A drone's belly carries a cargo box, and this piece closes and streamlines the box's front. It sits against a flat ring 264 mm wide and 145 mm high with 6 mm corners, 7.5 mm wide and widening to 11 mm at mid height on each side. Two 4 mm pegs stand 3 mm out of the ring at mid height, 126.5 mm to each side of the centre; their spacing varies by up to 1 mm. A foam liner of 236 x 106 mm is bonded to this piece's rear face.

In a 3 g stop a 1.2 kg parcel pushes forward on the liner with 35 N, and the airstream presses on the front with about 21 N. Nothing may rise above the ring's top edge, since mounting rails pass there. Twenty a year, flown in rain.

The piece has to be a fairing and a wall at once. I print it in PA12 as one hollow shell with a 1 mm skin, and paint it. Its side profile is a rounded wedge 92 mm deep, run straight across the box, with rounded edges to match the ring's corners.

At the back a rim 2 mm thick and 10 mm wide gives the glue a flat face. Inside the rim a 0.9 mm bulkhead carries the liner and keeps the parcel out of the hollow. So thin a sheet would bulge under 35 N, so two upright ribs, 10 mm deep, stand behind it 40 mm to each side of the centre.

Six 36 mm holes in the bulkhead let the powder out and save weight, and none of them cuts a rib. The right peg enters a round 4.3 mm hole and locates the piece. The left one enters a slot with 1 mm of float each way, so it only stops rotation.

CAD program (CadQuery, mm):

```python
"""Box nose."""

import cadquery as cq

FAR = 300
RIB = 1.2
BOND = 0.3
BOX_W = 264
BOX_Z = (57, 202)
BOX_R = 6
BOX_WALL = 1
BOX_H = BOX_Z[1] - BOX_Z[0]
FRAME_W = 11
PEG_D, PEG_FLOAT, PEGS = 4, 1, [(side * (BOX_W - FRAME_W) / 2, 0) for side in (-1, 1)]  # the right peg locates the nose in a hole, the left one clocks it in a slot
BOX_NOSE = [(0, BOX_H / 2), (32, 64), (62, 45), (85, 19), (92, -2), (84, -23), (62, -44), (32, -61), (0, -BOX_H / 2)]  # side profile
BULKHEAD_T = 0.9


def grown(points, wall):
    """An open profile moved a wall's thickness to its right."""
    ways = [(cq.Vector(points[min(k + 1, len(points) - 1)]) - cq.Vector(points[max(k - 1, 0)])).normalized() for k in range(len(points))]
    return [(x + wall * way.y, y - wall * way.x) for (x, y), way in zip(points, ways)]


def box_cap(profile, wall):
    """The nose's side profile, run across the box, with rounded edges."""
    curve = grown(profile, wall)
    return (
        cq.Workplane("XZ")
        .spline(curve)
        .lineTo(-20, curve[-1][1])
        .lineTo(-20, curve[0][1])
        .close()
        .extrude(BOX_W / 2 - wall, both=True)
        .edges("%BSPLINE")
        .fillet(BOX_R - wall)
    )


recess = (
    cq.Workplane("YZ", origin=(BULKHEAD_T, 0, 0))
    .rect(BOX_W - 2 * (FRAME_W - 1), BOX_H - 2 * (FRAME_W - 1))
    .extrude(3 - BULKHEAD_T)
    .edges("|X")
    .fillet(0.5)
)
# the ribbed bulkhead keeps the parcel out of the nose
ribs = cq.Workplane("YZ").pushPoints([(-40, 0), (40, 0)]).rect(RIB, 2 * FAR).extrude(10)
frame = (
    cq.Workplane("YZ", origin=(-30, 0, 0))
    .rect(2 * FAR, 2 * FAR)
    .extrude(32)
    .cut(recess)
    .union(ribs)
)

back = cq.Workplane("YZ", origin=(-30, 0, 0)).rect(2 * FAR, 2 * FAR).extrude(30)
windows = cq.Workplane("YZ", origin=(-1, 0, 0)).rarray(80, 52, 3, 2).circle(36 / 2).extrude(3)
peg_hole = cq.Workplane("YZ", origin=(-1, 0, 0)).pushPoints(PEGS[:1]).circle((PEG_D + BOND) / 2).extrude(4.5)
peg_slot = (
    cq.Workplane("YZ", origin=(-1, 0, 0))
    .pushPoints(PEGS[1:])
    .slot2D(2 * PEG_FLOAT + PEG_D + BOND, PEG_D + BOND)
    .extrude(4.5)
)
profile = [(-8, BOX_H / 2 + 1), *BOX_NOSE, (-8, -BOX_H / 2 - 2)]

room = box_cap(profile, BOX_WALL).cut(frame)
result = (
    box_cap(profile, 0)
    .cut(room)
    .cut(back)
    .cut(windows)
    .cut(peg_hole)
    .cut(peg_slot)
)
```
